Design the coil that trips a 10 A breaker on a short circuit: it carries the load current all the time and must pull in a plunger at 3 to 5 times the rating, which is estimated to take 420 ampere-turns. It surrounds a plastic tube of 6.4 mm diameter between two steel yoke legs 18 apart, with the yoke's web 6.6 from the tube's axis on one side. Its ends must reach two copper plates, 11 wide and centred on the axis, whose faces lie 6.8 behind it: from the middle between the legs, one plate runs upwards from 4 above and the other downwards from 2 below; 100,000 coils are needed a year, for a closed case.

The trip current sets the turns: 420 / 10.5 = 40 A, four times the rating and in the middle of the allowed band. The odd half turn brings both ends out on the same side, towards the plates.

The coil is wound from enamelled copper wire and its ends are bent in the same way. The wire is 1.2 thick at a pitch of 1.35, which leaves 0.15 for the enamel, and the winding is 10.5 x 1.35 + 1.2 = 15.4 long. Wire of 1.5 with the same gap would need 18.8 and not fit between the legs. About 0.28 m of wire has 0.28 x 0.0175 / 1.13 = 4.3 milliohms, so it loses 0.43 W at 10 A.

The bore of 6.6 slips over the tube. Each end runs back to its plate and turns inwards into a lap, of which 5.8 lies flat on the copper and gives a long joint for brazing. Both laps are stripped of their enamel first, as it would keep the braze off the wire.

The model, in CadQuery:

```python
"""Coil B10. Z runs up the tube's axis from the coil's start, which lies 7.1 below the middle between the yoke's legs; the plates lie towards -Y."""

from math import atan, cos, pi, sin
import cadquery as cq

PLATE_U = 24
PLATE_T = 1.2
PLATE_FRONT = PLATE_U + PLATE_T
COILS = {"B6": (0.9, 1, 16.5), "B10": (1.2, 1.35, 10.5), "C10": (1.4, 2.5, 5.5), "B16": (1.6, 2.1, 6.5), "B20": (1.8, 2.5, 5.5)}  # bare wire, pitch with room for its enamel, turns
COIL_U, COIL_BORE, COIL_LAP, COIL_BEND = 32, 6.6, 8, 2.2


def wound_wire(r, pitch, turns, d, leg, lap, bend):
    """A right-handed coil about Z that starts on +X, with a straight, level leg at each end; a lap is bent inward from each leg."""
    slope = atan(pitch / (2 * pi * r))
    drop = d / 4 * sin(slope)
    knee_y = -d / 4 * (1 + cos(slope))
    corner_y = knee_y - (leg - d / 2)

    # from the tip of the lap, round the bend and up the leg to the start of the coil
    first = (
        cq.Workplane("XY", origin=(0, 0, -drop))
        .moveTo(r - lap, corner_y)
        .lineTo(r - bend, corner_y)
        .tangentArcPoint((r, corner_y + bend), relative=False)
        .lineTo(r, knee_y)
        .tangentArcPoint((r, 0, drop), relative=False)
        .wire()
        .val()
    )

    # the coil ends on -X after its last half turn, so its other leg is the first one turned over
    middle = pitch * turns / 2
    last = first.rotate(cq.Vector(0, 0, middle), cq.Vector(0, 1, middle), 180)

    half_turn = cq.Wire.makeHelix(pitch, pitch / 2, r)
    helix = [
        half_turn.rotate(cq.Vector(0, 0, 0), cq.Vector(0, 0, 1), 180 * k).translate(cq.Vector(0, 0, k * pitch / 2))
        for k in range(round(2 * turns))
    ]

    path = cq.Wire.assembleEdges([edge for wire in (first, *helix, last) for edge in wire.Edges()])
    return (
        cq.Workplane("YZ", origin=(r - lap, corner_y, -drop))
        .circle(d / 2)
        .sweep(path, transition="transformed")
    )


def coil_winding(rating):
    """Radius, pitch, turns, wire and leg; the legs reach down to the plates that the laps are brazed on."""
    wire, pitch, turns = COILS[rating]
    leg = COIL_U - PLATE_FRONT - wire / 2
    return (COIL_BORE + wire) / 2, pitch, turns, wire, leg


rating = "B10"

result = wound_wire(*coil_winding(rating), COIL_LAP, COIL_BEND)
```
